- Keeps a ladle pallet from rolling back out of its cradle. Twelve a year, two to a machine.
- Datum: the latch's pivot; a forward, b up.
- The pallet's pin, 80 in diameter, rests at a -140, b 55 and sticks out through the latch's plane. It leaves straight backward.
- A stop block 38 thick is fixed to the inner face behind the pin and takes the outline of the latch's nose.
- Pivot: an actuator shaft with a 17 square end and an M8 end screw. It gives 19 N m and opens by 30 degrees.
- A tension spring must shut the latch without air. Its far anchor is at a 268, b 68; its near post has an M8 stud.
- Load: 2.5 kN backward from the pin; no weight.
- Heat and dust.

The pin must not be able to push the latch open. I therefore make the nose a piece of a ring about the pivot, from radius 195 to 235: the pin's push goes through the pivot and turns nothing. The pin reaches to radius 190, so about 5 of play remains.

The arm runs underneath, its upper edge 5 below the pin. After 30 degrees the nose's top has dropped some 22 below the pin's path.

An ear carries the spring's post at a 18, b 68, level with the far anchor, so the spring pulls shut on a 68 lever. A 17.3 square hole fits the shaft.

The block sits to one side of the plate, so 2.5 kN bends the arm both ways. Just before the nose, where the arm is only 47 x 12.7, that makes about 100 MPa. Laser-cut 12.7 mm S355 still has a factor of 3.

CAD program (OpenSCAD, mm):

```openscad
// Latch.

$fn = 96;

T13 = 12.7;
LATCH_R = [195, 235];
LATCH_SPAN = [152, 187];
LATCH_SQUARE = 17;
LATCH_EAR = [18, 68];

eps = 0.1;

heel = (LATCH_R[0] + 20) * [cos(LATCH_SPAN[1]), sin(LATCH_SPAN[1])];

module ring_section(outside, inside) {
    difference() {
        circle(d = outside, $fn = 360);
        circle(d = inside, $fn = 360);
    }
}

module latch_nose() {
    intersection() {
        ring_section(2 * LATCH_R[1], 2 * LATCH_R[0]);
        polygon([[0, 0], for (a = LATCH_SPAN) 2 * LATCH_R[1] * [cos(a), sin(a)]]);
    }
}

module latch() {
    difference() {
        linear_extrude(T13)
            difference() {
                union() {
                    latch_nose();
                    circle(45);
                    polygon([[0, 45], [-80, 10], [heel[0], 10], heel, [-150, -55], [0, -45]]);
                    // ear for the spring
                    hull() {
                        circle(d = 30);
                        translate(LATCH_EAR) circle(d = 30);
                    }
                }
                square(LATCH_SQUARE + 0.3, center = true);
            }
        translate([LATCH_EAR[0], LATCH_EAR[1], -eps])
            cylinder(d = 8, h = T13 + 2 * eps);
    }
}

latch();
```
